- Holds the roll reducer at the end of a painting robot's forearm.
- Datum: the forearm's end face; positive distances run toward the wrist.
- Forearm: end boss Ø132, bore Ø100. Two Ø44 pockets, centred 40 mm to either side of the axis at 0° and 180°, widen the bore and reach 62 mm from the axis. Eight M5 threads, 12 mm deep, 58 mm from the axis, at 32° and 58° in each quadrant.
- Reducer: body Ø74 h7 reaching back into the forearm; flange Ø95 × 8, its seating face at +4 mm, with twelve 3.5 mm holes on an 84 mm circle.
- Wrist hub: a collar of Ø80 turns inside, and a Ø121 flange turns with its face at +24.5 mm. A rotary seal 80 × 100 × 7 must stand still round the collar. The flange's rim has a round-bottomed groove, cut 2 mm deep with a 6 mm end mill, for a gauge key, which sets the roll axis to zero against a like groove in the fixed part.
- Load: 56 N·m peak about the axis, about 35 N·m across it.
- Grease inside, solvent outside. Make 400 a year.

Reducer, seal and forearm all need the same axis, so one turned ring centres all three. An 8 mm spigot of Ø99.96 enters the forearm. A Ø74 bore takes the reducer's body over 12 mm, and the same 12 mm of metal carries the twelve M3 threads. At the wrist end a Ø100 seat, 7 mm deep, holds the seal.

The ring ends at +24 mm, which leaves 0.5 mm to the turning flange. Its Ø132 matches the forearm's end. It covers the forearm's two pockets by only 3.5 mm, and bare metal there won't keep grease and solvent apart, so a film of non-setting sealant goes under the whole face before the ring is screwed on. A groove 8 mm long and 2 mm deep in the rim, at 90°, takes the gauge key. The 6 mm end mill leaves it round-bottomed and 5.6 mm wide at the mouth, so the key needs a round edge of 3 mm radius.

The eight M5 heads sink into 9.5 mm counterbores, 6 mm deep. Between them and the seal's seat 3.25 mm of metal remains, and 2.25 mm to the outside. That is enough, since these walls only stand beside the heads; the load goes through the 18 mm of metal under them. 56 N·m puts only 56/0.058/8 = 120 N on each screw, and 35 N·m across the axis pulls the worst one with 35/(4 × 0.058) = 151 N. Tightened to 5 kN, each screw holds nearly 500 N by friction, even at a coefficient of 0.1.

Nothing rubs on the ring, so 6061 serves and saves weight far out on the arm. It is turned, drilled, tapped, milled for the groove and painted.

CAD program (FreeCAD, mm):

```python
"""Root ring. Here z = 0 is the wrist's centre and z runs toward the forearm, whose end face (the brief's datum) is at z = 125; the brief counts the other way.
FOREARM_END alone is counted from the elbow, at z = 700."""

import math
import FreeCAD as App
import Part
from FreeCAD import Vector

FOREARM = 700
LEAD_IN = 0.5
SLIP = 0.04  # comes off a spigot's diameter
CLEAR = {3: 3.4, 4: 4.5, 5: 5.5, 6: 6.6, 8: 9, 10: 11, 12: 13.5, 16: 17.5}


def polar(r, angle):
    return r * math.cos(math.radians(angle)), r * math.sin(math.radians(angle))


def bolt_circle(d, count, start=0):
    return [polar(d / 2, start + 360 * k / count) for k in range(count)]


def both_x(spots):
    return [(s * x, y) for x, y in spots for s in (1, -1)]


def both_y(spots):
    return [(x, s * y) for x, y in spots for s in (1, -1)]


def turned(profile):
    """A revolve of (diameter, z) points about Z."""
    points = [Vector(d / 2, 0, z) for d, z in profile]
    section = Part.Face(Part.makePolygon(points + points[:1]))
    return section.revolve(Vector(0, 0, 0), Vector(0, 0, 1), 360)


def zero_groove(z, r, angle, depth=8):
    """In a joint's rim, cut with its bolt circle. At the axis's zero one gauge key drops into the grooves of both links."""
    end = Part.makeCylinder(3, depth, Vector(r + 1, 0, z))
    track = Part.makeBox(8, 6, depth, Vector(r + 1, -3, z))
    return end.fuse(track).rotated(Vector(0, 0, 0), Vector(0, 0, 1), angle)


def holes(spots, d, low, high):
    return [Part.makeCylinder(d / 2, high - low, Vector(x, y, low)) for x, y in spots]


FOREARM_END = -575
GEAR_CASE_BORE = 100
ROOT_TAPS = both_x(both_y([polar(58, 32), polar(58, 58)]))


def stepped(z, *steps, inside=False, edge=LEAD_IN):
    """(diameter, z) points of a stepped shaft or bore from z upward; each step is (diameter, to z). Every outer corner has a lead-in."""
    way, points = -1 if inside else 1, []
    sizes = [-way * math.inf, *(d for d, _ in steps), -way * math.inf]
    for before, (d, top), after in zip(sizes, steps, sizes[2:]):
        eased = d - way * 2 * edge
        points += [(eased, z), (d, z + edge)] if way * (d - before) > 2 * edge else [(d, z)]
        points += [(d, top - edge), (eased, top)] if way * (d - after) > 2 * edge else [(d, top)]
        z = top
    return points


def bored(z, *steps):
    return stepped(z, *steps, inside=True)


ROLL_SEAT = 121
ROOT_END, ROOT_TOP = 101, FOREARM + FOREARM_END

outer = stepped(ROOT_END, (130, ROOT_END + 9), (132, ROOT_TOP), (GEAR_CASE_BORE - SLIP, ROOT_TOP + 8))
bore = bored(ROOT_END, (100, ROOT_END + 7), (97, ROLL_SEAT), (74, ROOT_TOP + 8))
part = turned(outer + bore[::-1])

part = part.cut(holes(ROOT_TAPS, 9.5, ROOT_END, ROOT_END + 6))
part = part.cut(holes(ROOT_TAPS, CLEAR[5], ROOT_END + 6, ROOT_TOP))
part = part.cut(zero_groove(ROOT_END, 65, 90))
part = part.cut(holes(bolt_circle(84, 12), 3, ROLL_SEAT, ROOT_TOP + 8))

result = part
Part.show(result)
```
